Between two side walls 617 mm apart, the front of a 3D printer's shell rises from 82 mm above the bench, slopes back 60 mm between heights 620 and 680, and ends on the roof 82.5 mm behind its face; the walls have 20.2 mm notches at heights 130, 380 and 590. From the middle line (left positive) and the bench, a flush 1.35 kg door spans ±248.5 and 213.5 to 571.5, its lower edge stepped up to 269.5 at the right, on two hinges with M3 screws at 256.25 and heights 267, 293, 492 and 518. Under that step a touch screen, with 105.5×67 mm glass and a 97×56 mm picture, is bonded behind the face at (-176.5, 212); its cover needs four M3 threads, 125×26 mm apart about (-176.5, 219), a lamp two at (±157, 600), and five cable clips one each at (-284, 130), (-284, 275), (-284, 420), (-268, 545) and (-205, 592), all without visible screw heads, on 400 machines a year. The printer runs on 230 V, so the face also needs two M4 earth studs inside: at (285, 130) for the shell's earth wire and at (268, 330) for the strap to the door.

Face, slope and roof edge are one 1.5 mm DC01 sheet, laser-cut and folded twice by 45°, so neither visible edge across the front needs a weld. Tabs at both sides fit the walls' notches, and the panel is powder-coated with the shell.

The door opening leaves a 1.5 mm gap round the door and follows its step. At the right its lower edge lies at 268 mm, 22.5 mm above the screen's glass; a straight edge at 212 mm would cut through the screen. The screen's window is 97 × 56 mm, which leaves a rim of at least 4 mm behind which the glass is bonded.

Cover, lamp and cable clips hang on studs pressed into 3 mm holes, so no screw heads show; the earth studs are pressed into 4 mm holes. The hinges get clinch nuts, as three turns of M3 in the sheet would soon wear. The door pulls at its upper hinge with only 13 N × 245 / 225 = 14 N.

CAD program (CadQuery, mm):

```python
"""Front panel. The front wall, the chamfer and the top's front edge in one sheet.

The origin lies on the bench under the cabinet's middle, 242.5 behind the face; x runs to the rear, y to the left.
"""

import math

import cadquery as cq

SHEET = 1.5
CLINCH = {3: 4.2, 4: 5.4}  # holes for self-clinching nuts
DEPTH, WIDTH, HEIGHT, CHAMFER = 485, 620, 680, 60
OUT_X, OUT_Y = DEPTH / 2, WIDTH / 2
IN_Y = OUT_Y - SHEET
SKIRT_Z = 82
SIDES = (-1, 1)  # right, left
SEAM_TAB = 20
SEAM_TABS_Z = (130, 380, 590)
HINGE_HOLE_X = 7
HINGE_HOLE_Y = 13
LID_OPENING = (-160, 130, 225)  # front, rear, half width
DOOR_Y, DOOR_TOP, DOOR_GAP = 250, 573, 1.5
DOOR_OPENING = [(DOOR_Y, 228), (DOOR_Y, DOOR_TOP - 16), (DOOR_Y - 16, DOOR_TOP), (16 - DOOR_Y, DOOR_TOP), (-DOOR_Y, DOOR_TOP - 16), (-DOOR_Y, 284), (16 - DOOR_Y, 268), (-97, 268), (-31, 212), (DOOR_Y - 16, 212)]
DOOR_HINGE_Y, DOOR_HINGE_Z = DOOR_Y - DOOR_GAP / 2, (280, 505)
SCREEN_Y = -176.5
SCREEN_Z = 212
SCREEN_VIEW = (97, 56)
COVER_STUDS = (125, 26, (0, 7))
LAMP_Z = 600
LAMP_STUDS = 314
FRONT_CLIPS = [(-284, 130), (-284, 275), (-284, 420), (-268, 545), (-205, 592)]
SHELL_EARTH = (285, 130)
FRONT_EARTH = (268, 330)


def grid(a, b, middle=(0, 0)):
    """The corners of an a x b hole pattern; two holes if a or b is 0."""
    return sorted({(middle[0] + i * a / 2, middle[1] + j * b / 2) for i in SIDES for j in SIDES})


FRONT_STUDS = FRONT_CLIPS + grid(LAMP_STUDS, 0, (0, LAMP_Z)) + [(SCREEN_Y + u, SCREEN_Z + v) for u, v in grid(*COVER_STUDS)]

# The bent sheet: outer face, then inner face, with 45 degree bends
shift = SHEET * math.tan(math.radians(22.5))
outer = [(LID_OPENING[0], HEIGHT), (CHAMFER - OUT_X, HEIGHT), (-OUT_X, HEIGHT - CHAMFER), (-OUT_X, SKIRT_Z)]
inner = [
    (LID_OPENING[0], HEIGHT - SHEET),
    (CHAMFER - OUT_X + shift, HEIGHT - SHEET),
    (SHEET - OUT_X, HEIGHT - CHAMFER - shift),
    (SHEET - OUT_X, SKIRT_Z),
]
front = cq.Workplane("XZ").polyline(outer + inner[::-1]).close().extrude(IN_Y, both=True)
for bends, radius in ((inner[1:3], SHEET), (outer[1:3], 2 * SHEET)):
    for x, z in bends:
        front = front.edges("|Y").edges(cq.selectors.NearestToPointSelector((x, 0, z))).fillet(radius)

# The tabs on both edges of the front wall
tabs = cq.Workplane("XY").pushPoints([(SHEET / 2 - OUT_X, 0, z) for z in SEAM_TABS_Z]).box(SHEET, WIDTH, SEAM_TAB)
front = front.union(tabs)

# Door opening, holes and screen window
wall = cq.Workplane("YZ", origin=(-OUT_X, 0, 0))
openings = (
    wall.polyline(DOOR_OPENING).close()
    .pushPoints([(DOOR_HINGE_Y + HINGE_HOLE_X, z + j * HINGE_HOLE_Y) for z in DOOR_HINGE_Z for j in SIDES])
    .circle(CLINCH[3] / 2)
    .pushPoints(FRONT_STUDS)
    .circle(3 / 2)
    .pushPoints([SHELL_EARTH, FRONT_EARTH])
    .circle(4 / 2)
    .extrude(SHEET)
)
screen = (
    cq.Workplane("YZ", origin=(-OUT_X, SCREEN_Y, SCREEN_Z))
    .rect(*SCREEN_VIEW)
    .extrude(SHEET)
    .edges("|X")
    .fillet(2)
)

result = front.cut(openings).cut(screen)
```
